A bolt holds the rotor of a slurry distributor on its motor shaft. The bolt sits up inside the rotor's hub, open to the slurry from below. We want a removable cap over that opening, 150 a year.

Datum: the hub's lower face, 76.2 mm across. The opening has a parallel thread with the diameter and pitch of 2 in pipe (60.3 mm, 2.209 mm), 17 mm deep. The bolt's head comes down to 21 mm above the datum. Around the hub stand six other bolt heads, down to 8 mm below the datum; they leave a clear radius of 44 mm.

The rotor turns at 150 rpm and reverses sharply whenever it jams. The slurry is at up to 2 bar and corrosive. The cap comes off each time the rotor is serviced, probably after a season in manure.

A parallel thread doesn't seal by itself, so the cap has a collar, 75 mm across and 4 mm thick, that clamps a bonded seal 3.4 mm thick against the hub's face. Slurry pressure pushes the cap the same way, with about 0.6 kN.

The threaded plug reaches 15 mm above the collar. Less the seal, that is 11.6 mm into the hub, so the bolt's head stays 9 mm clear. The first 4 mm is a relief, 57 mm across, which lets the thread run out before the collar. Just over four full turns of thread remain.

To undo it after a season, a spanner needs a good hold: a hexagon 41 mm across flats and 10 mm high stands below the collar, inside the ring of bolt heads. Thread locker keeps the cap from backing off when the rotor reverses.

Stainless 304 keeps thread and hexagon from rusting in manure. The cap is turned from a sawn slug, and the hexagon is milled last.

The part in CadQuery (millimetres):

```python
"""Hub cap, way up as fitted. z = 0 is the collar's upper face, 3.4 mm (the seal) below the datum, the hub's lower face."""

import math

import cadquery as cq

NPT2 = 60.3
END_CHAMFER = 1.5
CAP_THREAD = 15
CAP_D = 75
CAP_T = 4
CAP_AF = 41
CAP_HEX = 10


def half_section(*points):
    """A sketch of (radius, z) corners, to be revolved about z."""
    return cq.Workplane("XZ").polyline(points).close()


CAP_NECK_D, CAP_NECK_L = NPT2 - 3.3, 4

cap = half_section(
    (0, -CAP_T), (CAP_D / 2, -CAP_T), (CAP_D / 2, 0), (CAP_NECK_D / 2, 0), (CAP_NECK_D / 2, CAP_NECK_L),
    (NPT2 / 2, CAP_NECK_L), (NPT2 / 2, CAP_THREAD - END_CHAMFER), (NPT2 / 2 - END_CHAMFER, CAP_THREAD), (0, CAP_THREAD),
).revolve(360, (0, 0, 0), (0, 1, 0))

hexagon = (
    cq.Workplane("XY")
    .workplane(offset=-CAP_T)
    .polygon(6, CAP_AF / math.cos(math.pi / 6))
    .extrude(-CAP_HEX)
)

result = cap.union(hexagon)
```
